The plastic case of a hanging scale, about 1.4 kg with its battery, hangs from the load stud by one bracket. Datum: stud axis at the lower face of a steel collar, x right, y up, z forward.

- The 12 mm stud passes through; an M12 nut clamps the bracket up against the collar.
- The case offers four bosses with their faces at z −40, for 3.5 mm screws at x ±14, y −17 and −53.
- A load cell hangs below the stud and reaches back to z −13.5.
- Keep within x ±30, above y −68 and behind z 20.

The case must be adjustable to hang square, since a hole at its foot, at y −132, has to stay clear of a moving screw with 2 mm of air round it. Expect knocks of ten times the weight. The inside of the case can be damp. We need 1,500 a year.

One right-angle bend joins the two faces, so this is 3 mm galvanised steel, laser cut and bent on a brake. That needs no tool of its own at 1,500 a year.

The top flange has a 12.5 mm hole for the stud and runs 14 mm past its axis, so the nut bears all round. The leg drops 61 mm, just past the lower screws, and stays well behind the cell. A width of 44 mm covers both rows of screws and fits between the limits.

The case's weight acts about 30 mm in front of the leg: 14 N × 30 / 66 mm³ = 6.4 MPa at the bend, or 64 MPa in a tenfold knock. The thickness therefore serves mostly to keep the case square.

The screw holes are 4 mm, so the case can be set true sideways before the 3.5 mm screws are tightened. Fore and aft nothing adjusts it: the bend sets the case, and 1° there moves the foot 2.3 mm, more than the 2 mm of air round the screw. The drawing therefore holds the bend to 90° ± 0.5°, which moves the foot 1.2 mm at most and leaves 0.8 mm of air. The inside radius is 3 mm, one thickness, and the nearest hole starts 9 mm from the bend.

The part in CadQuery (millimetres):

```python
"""Bracket. The origin lies 63 mm below the collar's lower face and 22 mm in front of the stud axis; x is right, y up and z forward."""

import cadquery as cq

COLLAR_BORE = 12.5
SPIGOT_L = 6
CASE_H = 138
WALL = 3
REAR_D = 76
AXIS_Z = -22  # the stud axis lies behind the origin
BIG_CLEAR = 4
BOSS_H = 11
BRACKET_W, BRACKET_T, BRACKET_NOSE, BRACKET_DROP = 44, 3, 14, 61
BRACKET_HOLES = [(x, y) for x in (-14, 14) for y in (10, 46)]
BRACKET_TOP = CASE_H / 2 - SPIGOT_L
FLOOR_Z = WALL - REAR_D
BOSS_Z = FLOOR_Z + BOSS_H

y, z = BRACKET_TOP - BRACKET_T, BOSS_Z + BRACKET_T  # inner faces of the angle
bracket = (
    cq.Workplane("YZ")
    .polyline(
        [
            (BRACKET_TOP, AXIS_Z + BRACKET_NOSE),
            (BRACKET_TOP, BOSS_Z),
            (BRACKET_TOP - BRACKET_DROP, BOSS_Z),
            (BRACKET_TOP - BRACKET_DROP, z),
            (y, z),
            (y, AXIS_Z + BRACKET_NOSE),
        ]
    )
    .close()
    .extrude(BRACKET_W / 2, both=True)
)
# Bend to 90 degrees within 0.5: it alone sets the case fore and aft
bracket = bracket.edges(">Y and <Z").fillet(2 * BRACKET_T)
bracket = bracket.edges(cq.selectors.NearestToPointSelector((0, y, z))).fillet(BRACKET_T)
bracket = (
    bracket.copyWorkplane(cq.Workplane("XY", origin=(0, 0, z)))
    .pushPoints(BRACKET_HOLES)
    .hole(BIG_CLEAR)
)
bracket = (
    bracket.copyWorkplane(cq.Workplane("XZ", origin=(0, y, AXIS_Z)))
    .pushPoints([(0, 0)])
    .hole(COLLAR_BORE)
)

result = bracket
```
